- Two hinged blades meet the motor here, on a cargo quadcopter's propeller.
- Datum: the motor's top face, z up the axis, x along the open blades.
- Motor: top face 37 mm across, with the bell round it at least 1.5 mm lower. Pilot 13.96 mm across and 2.5 mm high. Four M3 threads on a 31 mm circle, at 60, 120, 240 and 300° from x.
- Pivots: 6 mm shoulder screws at x = ±23, dropped in from above. M5 nuts on 10 mm washers close them from below and need 7.2 mm of height; the screws' ends stand 1.3 mm out of the nuts.
- Blade eyes: 26 mm across, z = 15 to 25, with a 1 mm friction washer on each face. A 3 mm plate on the upper washers holds the screws' upper ends.
- The nuts set the friction. Folding blades need a stop.
- Loads: each blade pulls outward with 2.1 kN at 6,000 rpm; 3 N m torque, 114 N lift.
- Used in rain. 200 a year.

Blade pull sets the layout. Each pivot is held above and below its eye, so the hub's lug takes about half of 2.1 kN. At the pivot hole a 26 mm wide, 6 mm thick lug has 120 mm², which gives 9 MPa. I use 7075 and mill it from solid, since the shape has steps on several levels. It is then anodised, as rain pits bare 7075.

The lugs' undersides are at z = 8, so the nuts end at z = 0.8 and the screws at z = -0.5. That is below the motor's top face, but 2 mm outside its edge and 1 mm above the bell. The foot is cut to 33 mm along x, 1.5 mm clear of their washers. It is 4 mm thick under the M3 heads.

A 14 mm recess, 3 mm deep, centres the hub on the pilot. The screws carry the lift, and 48 N each from the torque.

Between the blades an 18 mm square block with rounded corners stops them when folded. It ends 0.3 mm below the top plate, so the nuts squeeze the friction washers and not the block.

CAD program (CadQuery, mm):

```python
"""Hub."""

from math import cos, radians, sin
import cadquery as cq

CLEAR = {3: 3.4, 4: 4.5, 5: 5.5}  # clearance holes
LEAD_IN = 0.5
CAP_TOP_Z = 43
SHAFT_HEAD_D = 14
CW, CCW = -1, 1
HUB_CIRCLES, HUB_SCREW_ANGLES = {CW: 31, CCW: 29}, (60, 120, 240, 300)  # a propeller screws only to a motor of its own hand
HUB_FLANGE_D, HUB_FLANGE_W, HUB_FLANGE_T, HUB_PILOT_DEPTH = 45, 33, 4, 3
PIVOT_X = 23
PIVOT_D = 6
PIVOT_LEAD_IN = 0.3
HUB_END_R, HUB_WAIST, HUB_BLEND, HUB_LUG_Z, HUB_LUG_T = 13, 18, 12, 51, 6
STOP_L, STOP_R, STOP_GAP = 18, 2, 0.3  # the gap leaves the pivot nuts room to set the friction
FRICTION_T = 1
ROOT_T = 10
BLADE_Z = HUB_LUG_Z + HUB_LUG_T + FRICTION_T + ROOT_T / 2
HUB_PLATE_Z = BLADE_Z + ROOT_T / 2 + FRICTION_T
SIDES = (-1, 1)


def polar(radius, angles):
    return [(radius * cos(radians(a)), radius * sin(radians(a))) for a in angles]


HUB_SPOTS = {hand: polar(circle / 2, HUB_SCREW_ANGLES) for hand, circle in HUB_CIRCLES.items()}
PIVOT_SPOTS = [(s * PIVOT_X, 0) for s in SIDES]


def hub_body(height):
    ends = cq.Workplane("XY").pushPoints(PIVOT_SPOTS).circle(HUB_END_R).extrude(height)
    corners = cq.selectors.BoxSelector((-PIVOT_X + 1, -HUB_WAIST, -1), (PIVOT_X - 1, HUB_WAIST, height + 1))
    return (
        cq.Workplane("XY")
        .rect(2 * PIVOT_X, HUB_WAIST)
        .extrude(height)
        .union(ends)
        .edges("|Z")
        .edges(corners)
        .fillet(HUB_BLEND)
    )


def hub_flange(height):
    width = cq.Workplane("XY").rect(HUB_FLANGE_W, 2 * HUB_FLANGE_D).extrude(height)
    return cq.Workplane("XY").circle(HUB_FLANGE_D / 2).extrude(height).intersect(width)


def hub_stop(height):
    return cq.Workplane("XY").rect(STOP_L, HUB_WAIST).extrude(height).edges("|Z").fillet(STOP_R)


HUB_UNDER, HUB_SEAT, HUB_H = HUB_LUG_Z - CAP_TOP_Z, HUB_LUG_Z + HUB_LUG_T - CAP_TOP_Z, HUB_PLATE_Z - STOP_GAP - CAP_TOP_Z
hand = CW

hub = (
    hub_body(HUB_UNDER)
    .intersect(hub_flange(HUB_UNDER))
    .union(hub_flange(HUB_FLANGE_T))
    .union(hub_body(HUB_LUG_T).translate((0, 0, HUB_UNDER)))
    .union(hub_stop(HUB_H - HUB_SEAT).translate((0, 0, HUB_SEAT)))  # the folded blades stop against it
)

# pivot holes with their lead-ins
hub = (
    hub.copyWorkplane(cq.Workplane("XY", origin=(0, 0, HUB_SEAT)))
    .pushPoints(PIVOT_SPOTS)
    .cskHole(PIVOT_D, PIVOT_D + 2 * PIVOT_LEAD_IN, 90)
)

# screw holes
hub = hub.cut(cq.Workplane("XY").pushPoints(HUB_SPOTS[hand]).circle(CLEAR[3] / 2).extrude(HUB_H))

# pilot bore for the shaft head
hub = (
    hub.cut(cq.Workplane("XY").circle(SHAFT_HEAD_D / 2).extrude(HUB_PILOT_DEPTH))
    .faces("<Z")
    .edges(cq.selectors.RadiusNthSelector(1))
    .chamfer(LEAD_IN)
)

result = hub
```
